Two of these stand in the rail of each panic bar, 6,000 a year. Each one carries a bell crank, guides the bar in a straight line and stops it at both ends of its travel.

Heights are from the rail's floor, lengths from the crank's pivot toward the latch.

- Crank: 20 mm wide, on a 5.8 mm pin, 27.5 mm high.
- Bar pin: 5.8 mm, at 24 mm. At rest it is 36.5 mm high and must stop there; it moves 18 mm toward the floor.
- Bumper: a rubber pad, 20 mm long and 26 mm wide, centred at 24 mm, glued inside the bar. It has to land after exactly those 18 mm, with its underside at 43 mm. A crowd may then push with 1,000 N.
- Rail: M3 screws from below at −3 and 25 mm; 3.5 mm of each stands above the floor.
- The bar is 31 mm wide inside and comes down over the bracket.

The pins are greased.

Crank and bar pin both need support at each side, so the bracket is a channel with two equal cheeks. It is 24.6 mm wide outside, in 2 mm sheet. That leaves 0.3 mm beside the crank and 3.2 mm to each wall of the bar.

A 6 mm slot in each cheek guides the bar pin. Its upper end stops the pin at rest. Its lower end leaves about 1 mm spare, so the pad always lands first. The cheeks end 43 mm above the floor, where the pad must stop. Its 1,000 N spreads over some 65 mm² of edge, about 15 MPa, which mild DC01 carries easily.

Two millimetres of sheet is little thread for M3. Drawn collars add 1.3 mm, and the 3.3 mm total uses nearly all of the screw.

At 6,000 a year a progressive die pays: it pierces, draws and taps the collars, and bends. Zinc plating follows.

CAD program (CadQuery, mm):

```python
"""Crank bracket. Carries a crank's pivot and guides the bar's pin; the bumper lands on its top.
z = 0 lies 4.5 mm below the rail's floor, on which the bracket stands at z = FLOOR."""

import cadquery as cq

PLAY = 0.3  # at each side of the crank
STROKE = 18
BAR_TOP = 70
RAIL_T = 1.5
CHASSIS_T = 3
FLOOR = CHASSIS_T + RAIL_T
LINK_T, BORE, BUMPER_T, COLLAR_H = 2, 6, 3, 1.3
CRANK_Z = 32
CRANK_W = 20
BAR_ARM = 24
BRACKET_W, BRACKET_SCREWS = CRANK_W + 2 * (PLAY + LINK_T), (-3, 25)
COVER_H = 72


def clevis(t, width, floor, rim, side):
    """A channel along x whose two cheeks have the outline side."""
    outside = (
        cq.Workplane("YZ")
        .center(0, (floor + rim) / 2)
        .rect(width, rim - floor)
        .extrude(COVER_H, both=True)
        .edges("|X and <Z")
        .fillet(2 * t)
    )
    inside = (
        cq.Workplane("YZ")
        .center(0, (floor + t + rim) / 2)
        .rect(width - 2 * t, rim - floor - t)
        .extrude(COVER_H, both=True)
        .edges("|X and <Z")
        .fillet(t)
    )
    return outside.cut(inside).intersect(side)


top = BAR_TOP - RAIL_T - BUMPER_T - STROKE
side = (
    cq.Workplane("XZ")
    .polyline([(-11, FLOOR), (BAR_ARM + 9, FLOOR), (BAR_ARM + 9, top), (BAR_ARM - 12, top), (-11, CRANK_Z + 6)])
    .close()
    .moveTo(0, CRANK_Z)
    .circle(BORE / 2)
    .moveTo(BAR_ARM, CRANK_Z - 0.6)
    .slot2D(STROKE + 1 + BORE, BORE, 90)
    .extrude(BRACKET_W, both=True)
)
side = side.edges("|Y and >Z").fillet(3)
side = side.edges("|Y").edges("<X").edges(">Z").fillet(5)

screws = [(x, 0) for x in BRACKET_SCREWS]
collars = (  # drawn collars, tapped M3
    cq.Workplane("XY", origin=(0, 0, FLOOR + LINK_T))
    .pushPoints(screws)
    .circle((3 + LINK_T) / 2)
    .extrude(COLLAR_H)
)
holes = (
    cq.Workplane("XY", origin=(0, 0, FLOOR))
    .pushPoints(screws)
    .circle(1.5)
    .extrude(LINK_T + COLLAR_H)
)
bracket = clevis(LINK_T, BRACKET_W, FLOOR, top, side).union(collars).cut(holes)

result = bracket
```
